In each arm of a racing quadcopter a motor controller gives off about 2.8 W at full continuous current, and this part must carry it through the arm's plastic cover into the air under the propeller. Measured from the motor axis along the arm, a sticky silicone pad 17 mm long and 11.5 mm across is centred at 46.4 mm and faces down; the cover has a window from 44.4 to 55.5 mm, 12.6 mm across, and nearer the motor its inner face rises to 1.9 mm below the pad at 37.5 mm. Below the pad, the cover's outer face is 6 mm away at the window's far end and 4 mm at its near end, and the ground is 13 mm away; 12,000 are needed a year for outdoor use.

Heat arrives over 17 mm of length, but the window is only 11.1 mm long. So I use a flat back of 17.7 × 12 mm that covers the whole pad, with fins at one end only. The back is 1.4 mm thick, which leaves 0.5 mm over the cover where room is least.

Five fins, 0.9 mm thick at 2.4 mm pitch, span 10.5 mm and pass through the window. They are 4.5 mm high and run across the arm. Their tips end 5.9 mm below the pad, so they are about flush at the far end and stand out by almost 2 mm at the near end. They add 5 × 2 × 4.5 × 12 = 540 mm² of surface. Whether the air reaches enough of it must be tested.

The section is constant, so one extrusion is sawn into 12 mm lengths. 6063-T6 extrudes well in thin fins and conducts well; anodising protects it outdoors.

CAD program (CadQuery, mm):

```python
"""Heat spreader. X runs along the arm toward the motor, from 0 at 55.2 mm from its axis; Y points up, with the pad's underside at 0."""

import cadquery as cq

SPREADER = (17.7, 12)
SPREADER_T = 1.4
FINS, FIN_T, FIN_PITCH, FIN_H = 5, 0.9, 2.4, 4.5


def spreader_body():
    """An extrusion, seen along its length: a flat back with a row of fins at one end."""
    back = (
        cq.Workplane("XY", origin=(0, -SPREADER_T, 0))
        .box(SPREADER[0], SPREADER_T, SPREADER[1], centered=(False, False, True))
    )
    fins = (
        cq.Workplane("XY", origin=(0, -SPREADER_T - FIN_H, 0))
        .pushPoints([(k * FIN_PITCH, 0) for k in range(FINS)])
        .box(FIN_T, SPREADER_T + FIN_H, SPREADER[1], centered=(False, False, True))
    )
    return back.union(fins).edges("|Z").fillet(0.4)


result = spreader_body()
```
